A pool cleaner's main disc is slit at the rear so that it can bend up a wall. Bent, its slits gape and lose suction. This second disc covers most of their length.

Datum: foot centre on the floor; angles from the rear.

- The main disc's top is at z = 12.4 out to 76 mm radius, then dishes smoothly down to z = 3.3 at 140 mm. Its fins start at 147 mm.
- Its ten slits are spaced 22.5° apart, from −101.25° to 101.25°, outward from 84 mm radius.
- Its five 12 mm intake holes, at 87 mm radius and 135° to 180° each side, must stay open.
- Two studs, 5 mm at the foot and 6 mm at the head, 1.8 mm high, stand at 57 mm radius and ±140°.
- Neck: 99.6 mm, with a 6 mm key to 54 mm radius at the front. Both discs swing 15° each way.
- Lugs overhead at z = 14.6.
- Fitted by hand over a 122 mm sole; 30,000 a year.

The cover has to bend with the main disc, so it needs slits of its own, placed where the other has none. Nine slits at 22.5° from −90° to 90° lie midway between the main disc's ten.

It spans 122° each way from the rear. That covers the outermost slits and leaves the intake holes ahead of it open. Its radius of 144 mm ends 3 mm short of the fins. In front only a ring of 64 mm radius remains, to hold it on the neck.

The sheet is 1.8 mm thick, which leaves 0.4 mm under the lugs, and is moulded to the main disc's dished shape so that it lies close. Two tapered holes button over the studs. They keep the slits staggered, and the studs end flush.

Polyurethane stretches over the sole and stands wear. The bore is 100.4 mm, with a notch that lets the key swing 15° each way.

CAD program (FreeCAD, mm):

```python
"""Upper disc."""

import math
import FreeCAD as App
import Part
from FreeCAD import Vector

NECK_R = 49.8
SOLE_H = 10
RIM_Z = 25
KEY_W, KEY_R = 6, 54
DISC_R, DISC_T, CAP_R, CAP_T = 202.5, 2.3, 144, 1.8
DISC_BORE_R, HUB_R, SKIRT_R = NECK_R + 0.4, 76, 140
HUB_Z = SOLE_H + 0.1
SKID_H = 1
SLIT_W, SLIT_R, SLIT_STEP, CAP_SLITS = 1.2, 84, 22.5, 9
CAP_SPAN, CAP_RING_R, CAP_CORNER = 122, 64, 22
STUD_D, STUD_HEAD_D, STUD_R, STUD_ANGLE = 5, 6, 57, 140
DISC_SWING = 15


def polar(radius, degrees, z=0):
    """A point on a disc, by its angle from the rear."""
    return Vector(radius * math.sin(math.radians(degrees)), -radius * math.cos(math.radians(degrees)), z)


def round_corners(prism, points, radius):
    """Fillet the upright edges of a prism of height RIM_Z that stand on the points."""
    middles = [p + Vector(0, 0, RIM_Z / 2) for p in points]
    edges = [e for e in prism.Edges if any(e.CenterOfMass.distanceToPoint(m) < 0.01 for m in middles)]
    return prism.makeFillet(radius, edges)


def dish(low, high, reach, bore=DISC_BORE_R):
    """The layer of the dished discs from low to high above the main disc's underside."""
    # Two equal arcs, tangent to the flats, meet halfway down the slope
    run, drop = (SKIRT_R - HUB_R) / 2, (HUB_Z - SKID_H) / 2
    bend = math.atan2(drop, run)
    arc_r = (run**2 + drop**2) / (2 * drop)
    to_mid_arc = Vector(0, arc_r * math.sin(bend), -arc_r * (1 - math.cos(bend)))

    # The profile stands at the front, where the cap is open, to keep the seam out of its faces
    edges = []
    for z in (low, high):
        hub = Vector(0, HUB_R, HUB_Z + z)
        middle = Vector(0, (HUB_R + SKIRT_R) / 2, (HUB_Z + SKID_H) / 2 + z)
        skirt = Vector(0, SKIRT_R, SKID_H + z)
        edges += [
            Part.makeLine(Vector(0, bore, HUB_Z + z), hub),
            Part.Arc(hub, hub + to_mid_arc, middle).toShape(),
            Part.Arc(middle, skirt - to_mid_arc, skirt).toShape(),
            Part.makeLine(skirt, Vector(0, reach, SKID_H + z)),
        ]
    edges.append(Part.makeLine(Vector(0, bore, HUB_Z + low), Vector(0, bore, HUB_Z + high)))
    edges.append(Part.makeLine(Vector(0, reach, SKID_H + low), Vector(0, reach, SKID_H + high)))
    profile = Part.Face(Part.Wire(Part.sortEdges(edges)[0]))
    return profile.revolve(Vector(0, 0, 0), Vector(0, 0, 1), 360)


def key_notch():
    """The notch in the discs' bore, whose ends meet the footpad's key at each end of the swing."""
    radius = KEY_R + 1
    half_span = DISC_SWING + math.degrees(math.asin(KEY_W / 2 / radius))
    right, left = polar(radius, 180 - half_span), polar(radius, 180 + half_span)
    right_foot = polar(KEY_W / 2, 180 - DISC_SWING - 90)
    left_foot = polar(KEY_W / 2, 180 + DISC_SWING + 90)
    outline = Part.Wire([
        Part.makeLine(right_foot, right),
        Part.Arc(right, polar(radius, 180), left).toShape(),
        Part.makeLine(left, left_foot),
        Part.makeLine(left_foot, right_foot),
    ])
    notch = Part.Face(outline).extrude(Vector(0, 0, RIM_Z))
    return round_corners(notch, (right, left), 1.5)


def slits(angles):
    r = SLIT_W / 2
    start, end = SLIT_R + r, SLIT_R + DISC_R
    a, b = Vector(start, r, 0), Vector(start, -r, 0)
    c, d = Vector(end, -r, 0), Vector(end, r, 0)
    outline = Part.Wire([
        Part.Arc(a, Vector(SLIT_R, 0, 0), b).toShape(),
        Part.makeLine(b, c),
        Part.makeLine(c, d),
        Part.makeLine(d, a),
    ])
    slit = Part.Face(outline).extrude(Vector(0, 0, RIM_Z))
    return [slit.rotated(Vector(0, 0, 0), Vector(0, 0, 1), angle - 90) for angle in angles]


def studs():
    """Two dovetailed studs button the upper disc to the main one, flush, and keep their slits staggered."""
    return [
        Part.makeCone(STUD_D / 2, STUD_HEAD_D / 2, CAP_T, polar(STUD_R, side * STUD_ANGLE, HUB_Z + DISC_T))
        for side in (1, -1)
    ]


plan = Part.Wire([
    Part.Arc(polar(CAP_R, CAP_SPAN), polar(CAP_R, 0), polar(CAP_R, -CAP_SPAN)).toShape(),
    Part.makeLine(polar(CAP_R, -CAP_SPAN), polar(CAP_RING_R, -CAP_SPAN)),
    Part.Arc(polar(CAP_RING_R, -CAP_SPAN), polar(CAP_RING_R, 180), polar(CAP_RING_R, CAP_SPAN)).toShape(),
    Part.makeLine(polar(CAP_RING_R, CAP_SPAN), polar(CAP_R, CAP_SPAN)),
])
cap = Part.Face(plan).extrude(Vector(0, 0, RIM_Z))
for radius, corner in ((CAP_R, CAP_CORNER), (CAP_RING_R, CAP_CORNER / 3)):
    cap = round_corners(cap, [polar(radius, side * CAP_SPAN) for side in (1, -1)], corner)
cap = cap.cut(slits([(k - CAP_SLITS // 2) * SLIT_STEP for k in range(CAP_SLITS)]))
cap = cap.cut(key_notch())
cap = cap.common(dish(DISC_T, DISC_T + CAP_T, CAP_R + 1))
cap = cap.cut(studs())

result = cap.removeSplitter()
Part.show(result)
```
